Each front caster of a robotic mower needs a single piece that swivels in the hull and carries the wheel from one side. With the swivel axis as datum and heights from the ground, it turns in two bushes of 8.3 mm bore whose outer faces are at 100 and 134 mm, and must drop 8 mm freely when the mower is lifted. The wheel is 78 mm in diameter and 34 mm wide, centred on the swivel axis from side to side, with its axle 39 mm high and 22 mm behind; its two 8 mm bore bearings lie from 16 mm on the side where the piece enters to 8 mm past the middle. A ring magnet, 20 by 5 mm with a 5 mm hole, sits on top, a kerb can push with 100 N at axle height, wet grass is constant, and 40,000 are wanted a year.

One rod can be swivel, arm and axle at once. I bend it from 8 mm stainless 304, which needs no coating in the bushes and fits the bearings as it is. It runs out beside the wheel to 32 mm, climbs past the tread and comes back over the top to the swivel axis. The bends have a 10 mm radius.

The push is worst just under the lower bush: 100 N × 58 mm / 46 mm³ = 126 MPa, against a yield near 210. A 3 mm cross hole sits there, at 97 mm, for a pin that carries the weight through a washer. It runs across the mower, near the neutral axis of that bending. A second cross hole takes a pin that stops the inner bearing.

Both ends are tapped M4: below for the screw that keeps the wheel on, above for the magnet. The top is at 142 mm, 8 mm over the upper bush, which gives the drop.

CAD program (OpenSCAD, mm):

```openscad
// Caster stem.

$fn = 96;
eps = 0.01;

TRAIL = 22;
CASTER_R = 39;
STEM_D = 8;
STEM_BEND = 10;
STEM_TOP = 142;
STEM = [[TRAIL, -8, CASTER_R], [TRAIL, 32, CASTER_R], [8, 30, 76], [0, 0, 86], [0, 0, STEM_TOP]];  // corners of the bent stem
THRUST_PIN_Z = 97;
STEM_TAP = 9;
STEM_PINS = [[[0, 0, THRUST_PIN_Z], [90, 0, 0]], [[TRAIL, 17.5, CASTER_R], [0, 90, 0]]];  // place and turn of the pins' holes: under the lower bush, and beside the inner bearing

function unit(v) = v / norm(v);

// v turned about a unit axis
function turn(v, axis, angle) =
    v * cos(angle) + cross(axis, v) * sin(angle) + axis * (axis * v) * (1 - cos(angle));

// direction of the leg that leaves corner i
function leg(i) = unit(STEM[i + 1] - STEM[i]);
function bend_axis(i) = unit(cross(leg(i - 1), leg(i)));
function bend_angle(i) = acos(leg(i - 1) * leg(i));

// direction across the leg that leaves corner i, carried along the stem without twist
function across(i) = i == 0 ? [1, 0, 0] : turn(across(i - 1), bend_axis(i), bend_angle(i));

// a circle of points round the stem
function ring(centre, along, side) = [
    for (k = [0 : $fn - 1])
        centre + STEM_D / 2 * (cos(360 * k / $fn) * side + sin(360 * k / $fn) * cross(along, side))
];

// the rings round the bend at corner i
function bend(i) =
    let (
        along = leg(i - 1),
        side = across(i - 1),
        axis = bend_axis(i),
        angle = bend_angle(i),
        inward = cross(axis, along),
        centre = STEM[i] - along * STEM_BEND * tan(angle / 2) + inward * STEM_BEND,
        steps = ceil(angle / 360 * $fn)
    )
    [
        for (k = [0 : steps])
            let (a = angle * k / steps)
            ring(centre - turn(inward, axis, a) * STEM_BEND, turn(along, axis, a), turn(side, axis, a))
    ];

module bent_rod() {
    last = len(STEM) - 1;
    rings = [
        ring(STEM[0], leg(0), across(0)),
        for (i = [1 : last - 1]) each bend(i),
        ring(STEM[last], leg(last - 1), across(last - 1))
    ];
    n = $fn;
    top = (len(rings) - 1) * n;
    polyhedron(
        points = [for (r = rings) each r],
        faces = [
            [for (k = [0 : n - 1]) k],
            [for (k = [n - 1 : -1 : 0]) top + k],
            for (j = [0 : len(rings) - 2], k = [0 : n - 1])
                let (a = j * n + k, b = j * n + (k + 1) % n)
                each [[a, a + n, b + n], [a, b + n, b]]
        ],
        convexity = 6
    );
}

module caster_stem() {
    difference() {
        bent_rod();
        translate([0, 0, STEM_TOP - STEM_TAP])
            cylinder(d = 4, h = STEM_TAP + eps);
        translate([TRAIL, STEM[0][1] + STEM_TAP, CASTER_R])
            rotate([90, 0, 0])
                cylinder(d = 4, h = STEM_TAP + eps);
        for (pin = STEM_PINS)
            translate(pin[0])
                rotate(pin[1])
                    cylinder(d = 3, h = 10, center = true);
    }
}

caster_stem();
```
